Inside a stirrer's head, one frame must hold spindle, motor and belt in line, and close the bottom. Origin on the spindle axis at the underside; y back, z up.

- Bearings, entering from below: 35 × 10 mm, z −5 to 5; 28 × 7 mm, z 27 to 34, under a 1 mm preload washer. A cap takes the lowest 2 mm of the lower one; M3 at radius 23.5, at 30, 150 and 270 degrees.
- A tool knock puts up to 560 N on the lower bearing, 480 N on the upper.
- Motor plate at z 55, M4 at (±27, 25) and (±31.5, 64); motor 0.8 kg.
- Belt at z 38 to 48, back to y 63, 19 N working pull; at that height, mains wiring lies behind y 69.
- Belt shield at z 51, M3 at (±26.5, −14), centred there by 6 mm spigots 1.6 mm long.
- Housing at y 69: M4 at x ±31.5, z 12 and 30; earth M4 at x 14, z 13.
- Cover around the floor, with 2 mm foam between; 2.2 mm screws from below at (±22, −24.5).
- 3,000 a year.

Belt and bearings stay true only if one piece holds them all, so floor, bearing tube and posts are a single die casting in aluminium A380. Drafted posts and ribs come free with the tool, and 0.6 mm of stock is left on the faces that are machined, all but the back. There the draft thins it to 0.13 mm at z 35, by the housing's upper screws, too little to be sure of a clean face. Before the tool is made, the backs of the floor, the screw blocks and the earth boss must move out by 0.5 mm.

The tube is 41 mm across at its foot. Its two seats, 35 and 28.01 mm, are bored from below in one set-up, which keeps them in line. A lip above the upper seat backs the preload washer.

Four posts carry the motor plate at z 55. Ribs up to z 32 join them to each other and to the tube, so belt pull closes within the casting. Two shorter posts take the shield's screws.

A wall across the back, up to z 50.5, keeps the mains wiring from the belt. The floor is 3.5 mm thick and stops short of the cover at the front and sides to leave room for the squeezed foam.

The model, in FreeCAD:

```python
"""Carrier."""

import math
import FreeCAD as App
import Part
from FreeCAD import Vector

HEAD_W = 83
SEAM_Y = 69
DRAFT = 1
GASKET_T = 2
GASKET_SQUEEZE = 0.6
TIE_BOLTS = [(x, z) for x in (-31.5, 31.5) for z in (12, 30)]
TIE_TAP = 10.8
WALL = 2.5
STEP_Y = 50.5
BAND_W, SIDE_W, NOSE_W, NOSE_Y = 82.4, 80.8, 72.8, -55
CHIN = [(0, -29), (46, -38.5), (67, -50.5)]  # height and place of the front corners
CHIN_W, CHIN_BULGE = 74, 5
CHIN_SCREWS = [(x, -24.5) for x in (-22, 22)]
FLOOR_T = 3.5
CAST_STOCK = 0.6
FLOOR_IN = WALL + GASKET_T - GASKET_SQUEEZE
LOWER, LOWER_Z, UPPER, UPPER_Z = (17, 35, 10, 22.8), -5, (15, 28, 7, 19.2), 27  # bore, outside, width, inner ring
UPPER_SEAT = 28.01
WAVE = (27.5, 22.5, 1)
LOWER_TOP, UPPER_TOP = LOWER_Z + LOWER[2], UPPER_Z + UPPER[2]
TUBE_D, TUBE_FOOT, TUBE_TOP, TUBE_RELIEF_D, TUBE_MOUTH = 41, -2.5, 37.5, 31, 24
BOSS_SCREW_R = 23.5
BOSS_SCREW_TURNS = (30, 150, 270)
CAP_TAP = 8.5
PLATE_Z = 55
FRONT_POSTS, REAR_POSTS = [(x, 25) for x in (-27, 27)], [(x, 64) for x in (-31.5, 31.5)]
POST_D = 8
POST_TAP = 10
RIB_T = 3
RIB_H = 32
BULKHEAD_Y, BULKHEAD_T, BULKHEAD_TOP = 66.7, 4.2, 50.5  # walls the belt off from the mains wiring
BOND_AT, BOND_W, BOND_L = (14, 13), 10, 7  # the boss for the drive's earth lead
SHIELD_Z = 51
SHIELD_OUTLINE = [(35.3, 20), (33.3, -38.5)]
SHIELD_POSTS, SHIELD_TAP, SPIGOT_D, SPIGOT_L, LEDGE_L = [(x, -14) for x in (-26.5, 26.5)], 9.5, 6, 2, 7


def turned(profile):
    """A body of revolution about Z from (radius, z) corners."""
    points = [Vector(r, 0, z) for r, z in profile]
    section = Part.Face(Part.makePolygon(points + points[:1]))
    return section.revolve(Vector(0, 0, 0), Vector(0, 0, 1), 360)


def drilled(d, depth, tap, tap_depth):
    """The room of a blind hole that goes down from z = 0, with its drill point and its thread."""
    thread = [(tap / 2, 0), (tap / 2, -tap_depth), (d / 2, -tap_depth)]
    return turned([(0, 0), *thread, (d / 2, -depth), (0, -depth - 0.3 * d)])


def shrink(height, taper):
    """How far a drafted side leans in over a height."""
    return height * math.tan(math.radians(taper))


def drafted(outline, foot, top, taper=DRAFT):
    """A drafted body from foot up to top; outline(inset) gives its section."""
    low = outline(0).translated(Vector(0, 0, foot))
    high = outline(shrink(top - foot, taper)).translated(Vector(0, 0, top))
    return Part.makeLoft([low, high], True, True)


def polygon(corners, inset):
    """A closed outline with sharp corners, given counterclockwise, moved in by inset."""
    points = []
    for k, at in enumerate(corners):
        u = (at - corners[k - 1]).normalize()
        v = (corners[(k + 1) % len(corners)] - at).normalize()
        n, m = Vector(-u.y, u.x, 0), Vector(-v.y, v.x, 0)
        points.append(at + (n + m) * (inset / (1 + n.dot(m))))
    return Part.makePolygon(points + points[:1])


def rounded(centres, radius):
    """A closed outline with round corners about these centres, given counterclockwise."""
    edges = []
    for k, at in enumerate(centres):
        after = centres[(k + 1) % len(centres)]
        u = (at - centres[k - 1]).normalize()
        v = (after - at).normalize()
        n, m = Vector(u.y, -u.x, 0) * radius, Vector(v.y, -v.x, 0) * radius
        edges.append(Part.Arc(at + n, at + (u - v).normalize() * radius, at + m).toShape())
        edges.append(Part.LineSegment(at + m, after + m).toShape())
    return Part.Wire(edges)


def post(x, y, radius, top):
    """A round post on the floor."""
    height = top - FLOOR_T
    return Part.makeCone(radius, radius - shrink(height, DRAFT), height, Vector(x, y, FLOOR_T))


def rib(a, b, width, top, taper=DRAFT):
    """A rib on the floor with round ends about a and b."""
    return drafted(lambda inset: rounded([a, b], width / 2 - inset), FLOOR_T, top, taper)


def block(x, rear, width, length, radius, top, taper=DRAFT):
    """A block on the floor with round corners, from its rear side forwards."""
    dx, y0, y1 = width / 2 - radius, rear - length + radius, rear - radius
    centres = [Vector(x - dx, y0), Vector(x + dx, y0), Vector(x + dx, y1), Vector(x - dx, y1)]
    return drafted(lambda inset: rounded(centres, radius - inset), FLOOR_T, top, taper)


def boss_screws():
    turns = [math.radians(turn) for turn in BOSS_SCREW_TURNS]
    return [Vector(BOSS_SCREW_R * math.cos(turn), BOSS_SCREW_R * math.sin(turn), 0) for turn in turns]


def floor_plate(inset):
    """The head's floor, so far within the outside of the cover."""
    side = [(BAND_W, SEAM_Y + CAST_STOCK), (BAND_W, STEP_Y + 2 * WALL), (SIDE_W, STEP_Y + WALL), (NOSE_W, NOSE_Y)]
    half = [(width / 2 - inset, y) for width, y in side]
    corners = [Vector(x, y) for x, y in half[::-1]] + [Vector(-x, y) for x, y in half]
    floor = drafted(lambda d: polygon(corners, d), 0, FLOOR_T, 3)
    # the bowed front
    radius = CHIN_W ** 2 / (8 * CHIN_BULGE) + CHIN_BULGE / 2
    centre = Vector(0, CHIN[0][1] + inset - CHIN_BULGE + radius, 0)
    return floor.common(Part.makeCone(radius, radius - shrink(FLOOR_T, 3), FLOOR_T, centre))


def carrier_casting():
    tube, big, small, foot = TUBE_D / 2, LOWER[1] / 2 - CAST_STOCK, UPPER[1] / 2 - CAST_STOCK, TUBE_FOOT - CAST_STOCK
    relief, shoulder, lip, rear = TUBE_RELIEF_D / 2, LOWER_TOP - CAST_STOCK, UPPER_TOP + WAVE[2] - CAST_STOCK, SEAM_Y + CAST_STOCK - 0.2
    roots = [boss * 0.75 for boss in boss_screws()[1::-1]]  # where the ribs to the front posts leave the tube
    fronts, backs, shields = [[Vector(*at) for at in posts] for posts in (FRONT_POSTS, REAR_POSTS, SHIELD_POSTS)]

    bodies = [turned([(0, foot), (tube - 0.2, foot), (tube, 0), (tube, FLOOR_T), (tube - 0.2, LOWER_TOP + 2), (tube - 1.5, LOWER_TOP + 4), (tube - 2.5, TUBE_TOP), (0, TUBE_TOP)])]
    for x, y in FRONT_POSTS:
        bodies.append(post(x, y, POST_D / 2 + 0.8, PLATE_Z + CAST_STOCK))
    for x, y in REAR_POSTS:
        bodies.append(block(x, rear, POST_D + 1.6, 2 * (rear - y), 2, PLATE_Z + CAST_STOCK))
    # the shield stands on two posts, and on a ledge of each front post
    for x, y in SHIELD_POSTS:
        bodies.append(post(x, y, POST_D / 2 + 1.2, SHIELD_Z + CAST_STOCK))
    for root, front in zip(roots, fronts):
        bodies.append(rib(front + (root - front).normalize() * LEDGE_L, front, RIB_T + 1.6, SHIELD_Z + CAST_STOCK))
    for root, shield, front, back in zip(roots, shields, fronts, backs):
        for a, b in ((shield * 0.6, shield), (root, front), (front, back)):
            bodies.append(rib(a, b, RIB_T + 0.6, RIB_H))
    x, y0, y1 = REAR_POSTS[1][0], BULKHEAD_Y - BULKHEAD_T / 2, BULKHEAD_Y + BULKHEAD_T / 2
    bulkhead = [Vector(-x, y0), Vector(x, y0), Vector(x, y1), Vector(-x, y1)]
    bodies.append(drafted(lambda inset: polygon(bulkhead, inset), FLOOR_T, BULKHEAD_TOP))
    bodies.append(block(BOND_AT[0], rear, BOND_W, BOND_L, 1, BOND_AT[1] + BOND_W / 2))
    for boss in boss_screws():
        bodies.append(rib(boss * 0.7, boss, 6.6, FLOOR_T + CAP_TAP + 1, 3))
    for x, _ in REAR_POSTS:  # for the tie bolts
        bodies.append(block(x, rear, POST_D, TIE_TAP + 4.5, 1, RIB_H + 3, DRAFT / 2))

    casting = floor_plate(FLOOR_IN)
    for body in bodies:
        casting = casting.fuse(body)
    casting = casting.removeSplitter()
    bore = turned([(0, foot), (big, foot), (big - 0.3, shoulder), (relief, shoulder), (relief - 0.5, UPPER_Z - 3), (small, UPPER_Z), (small - 0.2, lip),
                   (TUBE_MOUTH / 2 + 0.1, lip), (TUBE_MOUTH / 2, TUBE_TOP), (0, TUBE_TOP)])  # a cone leads the upper bearing into its seat
    return casting.cut(bore)


carrier = carrier_casting()
carrier = carrier.common(Part.makeBox(HEAD_W, 2 * SEAM_Y, PLATE_Z - TUBE_FOOT, Vector(-HEAD_W / 2, -SEAM_Y, TUBE_FOOT)))
carrier = carrier.cut(Part.makeBox(HEAD_W, HEAD_W, 2 * CAST_STOCK, Vector(-HEAD_W / 2, SHIELD_OUTLINE[0][1] + 0.5 - HEAD_W, SHIELD_Z)))
carrier = carrier.cut(Part.makeCylinder(LOWER[1] / 2, LOWER[2], Vector(0, 0, LOWER_Z)))
carrier = carrier.cut(Part.makeCylinder(UPPER_SEAT / 2, UPPER_TOP + WAVE[2] - LOWER_Z, Vector(0, 0, LOWER_Z)))

holes = []
for boss in boss_screws():
    holes.append(drilled(2.5, CAP_TAP + 1.5, 3, CAP_TAP).rotated(Vector(0, 0, 0), Vector(1, 0, 0), 180).translated(boss))
for x, y in CHIN_SCREWS:
    holes.append(turned([(0, 0), (2.2, 0), (1.2, 1), (1.2, FLOOR_T), (0, FLOOR_T)]).translated(Vector(x, y, 0)))
for x, y in FRONT_POSTS + REAR_POSTS:
    holes.append(drilled(3.3, POST_TAP + 2.5, 4, POST_TAP).translated(Vector(x, y, PLATE_Z)))
for x, y in SHIELD_POSTS:
    holes.append(drilled(2.5, SHIELD_TAP + 1.5, 3, SHIELD_TAP).translated(Vector(x, y, SHIELD_Z)))
    holes.append(Part.makeCylinder(SPIGOT_D / 2, SPIGOT_L, Vector(x, y, SHIELD_Z - SPIGOT_L)))
for x, z in TIE_BOLTS:
    holes.append(drilled(3.3, TIE_TAP + 1.2, 4, TIE_TAP).rotated(Vector(0, 0, 0), Vector(1, 0, 0), -90).translated(Vector(x, SEAM_Y, z)))
holes.append(Part.makeCylinder(2, BOND_L, Vector(BOND_AT[0], SEAM_Y, BOND_AT[1]), Vector(0, -1, 0)))  # M4
for hole in holes:
    carrier = carrier.cut(hole)

result = carrier.removeSplitter()
Part.show(result)
```
